Two slotted aluminium uprights carry a robot's screen and head. Each is screwed down at its foot and passes through a deck 140 mm higher. There it must be braced against leaning fore and aft.

- Upright: 30 x 30 mm. Its rear slot takes M5 nuts at any height.
- Deck: 6 mm aluminium, with M5 threads 20 and 38 mm behind the upright's rear face, on its centre line.
- Room, from that face and the deck's top: 50 mm to the rear, 70 mm up.
- Load: a lean on the screen pushes each upright back with 250 N, about 20 mm above the deck.
- The joint must not work loose.

Ten are needed a year.

An angle with one bend is enough: one leg on the upright, one on the deck. I cut it from 3 mm S235, 28 mm wide, so that it stays within the upright's face.

The load bends the fold. 250 N at 18.5 mm above the foot's middle is 4.6 N m; a section of 28 x 3 mm takes that at 110 MPa, under half its yield. In 2 mm the same load would reach about 250 MPa and bend it.

Each leg has two 5.5 mm holes, so neither can turn about a single screw. That does not lock the screws themselves: all four need a medium thread locker, or the robot's driving can shake them loose. On the upright they lie 20 and 44 mm above the deck, and the leg ends at 54 mm. The foot is 48 mm long and stops 2 mm before the room ends. Zinc plating follows tumbling.

CAD program (OpenSCAD, mm):

```openscad
// Mast bracket.

$fn = 96;

CLEAR = 5.5;  // M5 clearance hole, ISO 273
PLATE_T = 3;
PROFILE = 30;
MAST_BRACKET_UPS = [20, 44];
MAST_BRACKET_OUTS = [20, 38];
MAST_BRACKET_END = 10;

eps = 0.01;
t = PLATE_T;

// A rectangle from the origin, with its corner there rounded.
module rounded_corner(size, r) {
    hull() {
        translate([r, r]) circle(r);
        translate([r, 0]) square([size[0] - r, size[1]]);
        translate([0, r]) square([size[0], size[1] - r]);
    }
}

// The section of a bent sheet, with an inner radius of one thickness.
module strip(out, up, thick) {
    difference() {
        rounded_corner([out, up], 2 * thick);
        translate([thick, thick]) rounded_corner([out, up], thick);
    }
}

module hole() {
    translate([0, 0, -eps]) cylinder(d = CLEAR, h = t + 2 * eps);
}

difference() {
    rotate([90, 0, 90])
        linear_extrude(PROFILE - 2, center = true)
            strip(MAST_BRACKET_OUTS[1] + MAST_BRACKET_END, MAST_BRACKET_UPS[1] + MAST_BRACKET_END, t);
    for (y = MAST_BRACKET_OUTS)
        translate([0, y, 0]) hole();
    for (z = MAST_BRACKET_UPS)
        translate([0, 0, z]) rotate([-90, 0, 0]) hole();
}
```
